A floor-standing machine that washes and spins dry wafer cassettes has a welded mild-steel frame. This rail crosses one face of it at mid height and carries the ends of two beams, on which the fixed column of the spinning rotor stands.

- It closes the gap between two posts whose inner faces are 940 mm apart. The posts are 50 mm deep, and the rail lies flush with them, front and back.
- Its top is 595 mm above the floor, level with the beams, and its underside is at 545 mm.
- The beams, 50 x 50 mm, meet its inner face 110 mm to each side of the middle.
- Each beam presses down with up to 600 N. The sag must stay under 1 mm. The rotor turns at 300 rpm.
- The outer face stays visible between panels and gets wiped down. The assembled frame later goes through a curing oven.
- 60 a year.

The rail has to fill a 50 x 50 mm space between posts, take two beam ends and weld to mild steel. Square tube in S235, 50 x 50 x 2.5 mm, does this with two saw cuts. It is 940 mm long with square ends, so it butts on the posts, and its flat inner face takes the beams without any shaping.

Each 600 N load acts 360 mm from a post. With a section modulus of about 6600 mm³ at the vent hole that gives 600 x 360 / 6600 = 33 MPa, far below the 235 MPa yield. Taken as simply supported, the rail sags about 0.5 mm, so stiffness is met too, and the welded ends help further.

The posts close both ends of the tube. A 4 mm hole lets the air out during welding and in the oven. It is in the underside, at mid length, where it can't be seen and wiping water doesn't run in.

CAD program (build123d, mm):

```python
"""Cross rail."""

from build123d import *

WIDTH = 990
TUBE, POST_W, TUBE_WALL, TUBE_R = 50, 25, 2.5, 3
OPEN_X = WIDTH / 2 - POST_W
VENT_D = 4
ADD, CUT = Mode.ADD, Mode.SUBTRACT
MIDDLE = ((0, 0),)
ORIGIN = (0, 0, 0, 0)


def mid(box):
    return (box[0] + box[1]) / 2, (box[2] + box[3]) / 2


def size(box):
    return box[1] - box[0], box[3] - box[2]


def centred(w, h, at=(0, 0)):
    return at[0] - w / 2, at[0] + w / 2, at[1] - h / 2, at[1] + h / 2


def rect(box, r=0, mode=ADD):
    with Locations(mid(box)):
        RectangleRounded(*size(box), r, mode=mode) if r else Rectangle(*size(box), mode=mode)


def outline(points, mode=ADD):
    turn = sum(a[0] * b[1] - b[0] * a[1] for a, b in zip(points, [*points[1:], points[0]]))
    Polygon(*(points if turn > 0 else points[::-1]), align=None, mode=mode)


def stretch(sketch, start, end, mode=ADD, axis="Z", about=ORIGIN):
    """Extrudes a sketch from start to end along an axis; it is drawn in x, y for Z, in y, z for X and in x, z for Y."""
    plane = {"Z": Plane.XY.offset(start), "X": Plane.YZ.offset(start), "Y": Plane.XZ.offset(-end)}[axis]
    u, v = mid(about)
    extrude(sketch.moved(plane.location * Pos(-u, -v)), end - start, dir=plane.z_dir, mode=mode)


def block(boxes, start, end, r=0, mode=ADD, axis="Z", about=ORIGIN):
    with BuildSketch() as plan:
        for box in boxes if isinstance(boxes, list) else [boxes]:
            rect(box, r)
    stretch(plan.sketch, start, end, mode, axis, about)


def pocket(boxes, start, end, r=0, axis="Z", about=ORIGIN):
    block(boxes, start, end, r, CUT, axis, about)


def boss(d, start, end, at=MIDDLE, axis="Z", about=ORIGIN, mode=ADD):
    with BuildSketch() as plan, Locations(*at):
        Circle(d / 2)
    stretch(plan.sketch, start, end, mode, axis, about)


def drill(d, start, end, at=MIDDLE, axis="Z", about=ORIGIN):
    boss(d, start, end, at, axis, about, CUT)


def prism(points, start, end, mode=ADD, axis="Z"):
    with BuildSketch() as plan:
        outline(points)
    stretch(plan.sketch, start, end, mode, axis)


def box_tube(w, h, length, wall=TUBE_WALL, mitres=(0, 0), r=TUBE_R):
    """A length of tube along x about its middle; a mitred end is long on the -y side."""
    half = length / 2
    block(centred(w, h), -half, half, r, axis="X")
    pocket(centred(w - 2 * wall, h - 2 * wall), -half, half, max(r - wall, 0), axis="X")
    for way, mitred in zip((-1, 1), mitres):
        if mitred:
            prism([(way * half, -w / 2), (way * half, w / 2), (way * (half - w), w / 2)], -h, h, CUT)


def vent(wall_z):
    """Lets the air out of a tube that is welded shut."""
    drill(VENT_D, *sorted((0, wall_z)))


h = TUBE
length = 2 * OPEN_X
mitred = False

with BuildPart() as part:
    box_tube(TUBE, h, length, mitres=(mitred, mitred))
    vent(-h)

result = part.part
```
